This contact plate is soldered to one 32 mm square face of a varistor and brings current and heat to a thermal cut-out on the other side of a 1 mm plastic wall. The plate lies against the wall, which has a window 6.4 x 14 mm, centred 9.6 mm to one side of the varistor's middle and 4.9 mm above it. In the window a sprung strip, 12 mm wide, is held by a solder preform of 12 x 4.4 x 0.2 mm whose outer face must be level with the wall's far side. Surges reach 30 kA (8/20 µs), and an ageing varistor must melt that solder quickly. 180,000 plates a year.

Copper carries both the surge and the heat, so I blank the plate from 0.6 mm copper strip and tin it for soldering. At 30 mm square with R2 corners, it covers most of the disc and leaves a 1 mm margin to its edge.

A separate stud through the wall would add a joint between the hot ceramic and the solder. Instead the lug is embossed from the plate itself. It stands 0.8 mm proud, so that with 0.2 mm of solder it comes level with the wall's far side. Its flat top is 4.4 x 12 mm, the size of the preform.

The flanks slope at 45°, which lets the metal draw without tearing. At its base the lug is 6 x 13.6 mm, which leaves 0.2 mm all round in the window. The embossing is done before the outline is blanked, so the plate's edges stay true. A 3 mm hole in the middle is a vent.

The model, in CadQuery:

```python
"""Front electrode. A plate with an embossed lug that looks through the plastic wall.

The origin lies midway through the wall's thickness, 22.1 mm below the varistor's middle; z points up, and the lug toward -y.
"""

import cadquery as cq

WEB_Y = 0.5  # half of the plastic wall's thickness
VARISTOR_Z = 22.1
FRONT = 30
PLATE_T = 0.6
VENT_D = 3
LUG_X, LUG_Z, LUG_W, LUG_H = -9.6, 27, 4.4, 0.8
STRIP_W = 12


def lug(y):
    """The lug's tapered block, from the x-z plane at y toward -y."""
    profile = (
        cq.Sketch()
        .rect(LUG_W + 2 * LUG_H, STRIP_W + 2 * LUG_H)
        .vertices()
        .fillet(0.5 + LUG_H)
    )
    return (
        cq.Workplane("XZ", origin=(LUG_X, y, LUG_Z))
        .placeSketch(profile)
        .extrude(LUG_H, taper=45)
    )


plate = (
    cq.Sketch()
    .rect(FRONT, FRONT)
    .vertices()
    .fillet(2)
    .reset()
    .circle(VENT_D / 2, mode="s")
)

electrode = (
    cq.Workplane("XZ", origin=(0, WEB_Y, VARISTOR_Z))
    .placeSketch(plate)
    .extrude(-PLATE_T)
    .union(lug(WEB_Y))
    .cut(lug(WEB_Y + PLATE_T))
)

result = electrode
```
